A hand-worked folding machine stands on a bench on two legs. This is the left one; 300 a year are needed.

Heights are from the bench, depths from the bed's front edge, positive to the rear.

- Below: a foot strip 6 mm thick and 35 mm wide, from depth -62 to 282. Its outer edge is in line with the side plate's inner face.
- Above: that side plate, 15 mm thick, lower edge at height 228, from depth 75 to 230. The bed plate's underside is at 305.5.
- In front: a crosswise boss of 40 mm diameter, axis at depth 65 and height 183. It runs from 10 mm outside the side plate's inner face to 79 mm inside it, and needs support from this leg.
- A swinging leaf hangs ahead of the bed edge down to height 166.
- Loads: half of a 170 kg machine, and up to 13 kN of upward pull on a pin in the boss, 27 mm outside the side plate's inner face, shared with a bed web.
- Dry workshop; all neighbours are weldable steel.

The leg must spread the load at the bench, reach a narrower zone under the bed and hold the boss on the way. A flat panel with two flanges does all three. I cut it by laser from 5 mm S235 and fold it on the press brake, with an inside radius of 5 mm, one thickness.

The front flange leans 31 degrees, so its face just touches the rear of the boss and gives it 25 mm of flat to weld to. It also keeps the leg well behind the hanging leaf. At the foot the leg is 240 mm deep, from -16 to 224. Both flanges turn inward and measure 35 mm over the panel, the width of the foot strip, so that the whole channel can stand on it. The front flange's ends are square to its slope; if it stopped level with the panel's corner, the lower one would hang 2.6 mm (inner face) to 5.2 mm (outer face) above the foot. So the blank runs this flange 3 mm further down, tapering off through the bend; its inner edge meets the foot, and the weld fills the wedge outside, which opens to 2.6 mm.

The panel's top is at 295, which laps the side plate by 67 mm for welding and leaves 10 mm under the bed plate; the front flange's upper corner rises to 300 and leaves 5 mm. Between boss and side plate the panel narrows to 109 mm, and with its flanges has a section of 845 mm²; even if the leg took the full 13 kN alone, the direct stress would be 13,000/845, or 15 MPa, in compression. The pull acts 105 mm ahead of the middle of that section, whose modulus is 24,800 mm³ that way, so bending adds 13,000 × 105/24,800, or 55 MPa. It also acts 36 mm outside the section's centroid; sideways the modulus at the flanges' free edges is only 3,150 mm³, which adds 13,000 × 36/3,150, or 149 MPa. The rear flange's free edge has the worst of it, in tension: 149 + 55 - 15, or 189 MPa, below the 235 MPa at which S235 yields. It is welded in a jig and painted.

CAD program (CadQuery, mm):

```python
"""Left leg, lying on its outer face, z = 0: x is the depth, y the height, and z runs inward."""

import cadquery as cq
from math import cos, radians, sin, tan

FOOT_W = 35
FOOT_T = 6
LEG_T, LEG_R, LEG_LEAN, LEG_REAR, LEG_TOP = 5, 5, 31, 224, 295
FLANGE_DROP = 3  # the front flange runs on down its slope by this, so that its inner edge meets the foot
BOSS_D = 40
LINK_Y = 65
ANCHOR_Z = 183
LEG_TOE = LINK_Y + BOSS_D / 2 / cos(radians(LEG_LEAN)) - (ANCHOR_Z - FOOT_T) * tan(radians(LEG_LEAN))  # the boss lies on the leg's front


def leg_panel():
    """Corners of the leg's flat panel between its two bends: toe, heel, top rear, top front."""
    bend, lean = LEG_R + LEG_T, radians(LEG_LEAN)
    toe = LEG_TOE + bend / cos(lean)
    return [(toe, FOOT_T), (LEG_REAR - bend, FOOT_T), (LEG_REAR - bend, LEG_TOP), (toe + (LEG_TOP - FOOT_T) * tan(lean), LEG_TOP)]


corners, bend = [cq.Vector(*c) for c in leg_panel()], LEG_R + LEG_T
mid = sin(radians(45))
below = cq.Workplane("XY").box(3 * LEG_REAR, FOOT_T, 3 * FOOT_W, centered=(True, False, True))  # the foot's room: it tapers the drop off through the bend

leg = cq.Workplane("XY").polyline(leg_panel()).close().extrude(LEG_T)
for start, end, drop in ((*corners[1:3], 0), (corners[3], corners[0], FLANGE_DROP)):
    along = (end - start).normalized()
    flange = (
        cq.Workplane(cq.Plane(origin=start, xDir=along.cross(cq.Vector(0, 0, 1)), normal=along * -1))
        .moveTo(0, 0)
        .threePointArc((bend * mid, bend - bend * mid), (bend, bend))
        .lineTo(bend, FOOT_W)
        .lineTo(LEG_R, FOOT_W)
        .lineTo(LEG_R, bend)
        .threePointArc((LEG_R * mid, bend - LEG_R * mid), (0, LEG_T))
        .close()
        .extrude(-(end - start).Length - drop)
        .cut(below)
    )
    leg = leg.union(flange)

result = leg
```
